- Holds an electric-field probe upright on the sensor deck of an underwater vehicle.
- Datum: probe axis, on the deck's upper face.
- Probe: 30 mm diameter, 260 mm long, 0.31 kg. It passes down through a 31 mm hole in the deck.
- Deck threads: two M4, at ±23 mm across and 12 mm to one side of the axis.
- The probe must come out upward without the holder leaving the deck, and its height must be adjustable.
- It must not slip under 100 N along its axis, as when a hand catches it.
- No conductive or magnetic bulk close to the probe; small stainless screws are allowed.
- Seawater. Yearly need: 12.

Height adjustment and removal from above both call for a grip by friction, so I use a split block with one pinch screw. Acetal does not conduct, and it flexes enough to close. The block is routed from plate, 15 mm thick.

The bore is 30 mm with a 3.5 mm slit. Opposite the slit, 7 mm of material acts as the hinge. Two ears carry an M4 screw 23 mm from the axis, clear in one ear and threaded in the other.

With 300 N in that screw, leverage about the hinge gives 300 × 41.5 / 18.5 = 670 N on each side of the probe. At a friction of 0.15 the grip is about 200 N, twice what is asked. The hinge then carries 370 N over 7 × 15 mm, or 3.5 MPa in direct tension.

Two plain holes for the deck screws sit on the hinge side, so the ears stay free to move.

CAD program (CadQuery, mm):

```python
"""Probe clamp."""

import cadquery as cq

CAGE_FILLET = 4.5
PROBE_D = 30
PROBE_CLAMP_T = 15
PROBE_CLAMP_SCREW = (23, -12)
PROBE_SLIT = 3.5
TAP = 4
CLEARANCE = 4.5
BOTH = (1, -1)


def symmetric(points):
    """An outline from its right half, given from bottom to top."""
    return [*points, *((-x, y) for x, y in reversed(points))]


CLAMP_EAR, CLAMP_SCREW_Y = 12, 23


def probe_clamp_outline():
    points = symmetric([(30, -22), (30, 0), (CLAMP_EAR, 17), (CLAMP_EAR, 31)])
    return cq.Sketch().polygon([*points, points[0]]).vertices().fillet(CAGE_FILLET)


def make_probe_clamp():
    clamp = cq.Workplane("XY").placeSketch(probe_clamp_outline()).extrude(PROBE_CLAMP_T)
    bore = cq.Workplane("XY").circle(PROBE_D / 2).extrude(PROBE_CLAMP_T)
    slit = cq.Workplane("XY").box(PROBE_SLIT, 40, PROBE_CLAMP_T, centered=(True, False, False))
    screws = (
        cq.Workplane("XY")
        .pushPoints([(s * PROBE_CLAMP_SCREW[0], PROBE_CLAMP_SCREW[1]) for s in BOTH])
        .circle(CLEARANCE / 2)
        .extrude(PROBE_CLAMP_T)
    )

    # The clamping screw passes the left ear and threads into the right one
    ears = cq.Workplane("YZ", origin=(0, CLAMP_SCREW_Y, PROBE_CLAMP_T / 2))
    clear = ears.circle(CLEARANCE / 2).extrude(-(CLAMP_EAR + 1))
    tapped = ears.circle(TAP / 2).extrude(CLAMP_EAR + 1)

    return clamp.cut(bore).cut(slit).cut(screws).cut(clear).cut(tapped)


result = make_probe_clamp()
```
